Two posts carry the touch screen and its housing above a robot's base. Design the post; both sides use the same one, so we need 200 a year.

Heights count from the top of the base's 4.8 mm aluminium plate, and the other sizes from the midpoint between the post's two foot holes. These are 6.6 mm holes, 12 mm in front of and behind that midpoint, for M6 x 16 screws from below. The housing bears on the post's back, 19 mm behind the midpoint, with two M6 screws at heights of 492 and 525 mm. They enter 12.5 mm.

A slim cover surrounds the post, and ribs inside guide it there. They leave 6.75 mm to each side, and 19.45 mm behind and in front; cables run in front of the ribs. Someone may push the screen with 150 N, forward or back, at a height of 570 mm. The two posts share this.

A push forward or back bends the post in the direction where the room is deepest, so a flat bar set edgewise suits it. Stock 6061-T6 bar of 12.7 × 38.1 mm fits the cover and puts its back edge just where the housing bears. Sawing it, milling the foot square to a length of 540 mm and tapping four holes is all the work, and there is no bracket or weld. A sawn foot won't do: 0.1 mm out of square across its 12.7 mm would lean the top by 4 mm.

Each post takes 75 N at 570 mm, a moment of 42,750 N mm. The section gives 42,750 / (12.7 × 38.1² / 6) = 14 MPa, and the post itself bends by about 1.2 mm. So stiffness, not strength, is what the depth buys.

At the foot the same moment pulls with about 1.3 kN on the farther screw, which M6 holds easily. All threads are 15 mm deep, more than any screw enters. In the end face they leave 3.3 mm of metal on each side. The top ends 15 mm above the upper screw.

CAD program (build123d, mm):

```python
"""Upright."""

from build123d import *

SIDES = (-1, 1)
DECK_WALL = 3.2
DECK_Z = 281
DECK_SPACER_L = 20
UPPER_TOP = DECK_Z - DECK_WALL - DECK_SPACER_L
UPRIGHT = (12.7, 38.1, 540)
UPRIGHT_SCREW = 12
UPRIGHT_TAP = 15
UPRIGHT_ZS = (750, 783)
UP = (Align.CENTER, Align.CENTER, Align.MIN)

with BuildPart() as bar:
    Box(*UPRIGHT, align=UP)
    with Locations(*[Location((0, side * UPRIGHT_SCREW, 0), (180, 0, 0)) for side in SIDES],
                   *[Location((0, UPRIGHT[1] / 2, z - UPPER_TOP), (-90, 0, 0)) for z in UPRIGHT_ZS]):
        CounterBoreHole(2.5, 3, UPRIGHT_TAP, UPRIGHT_TAP + 3)

result = bar.part
```
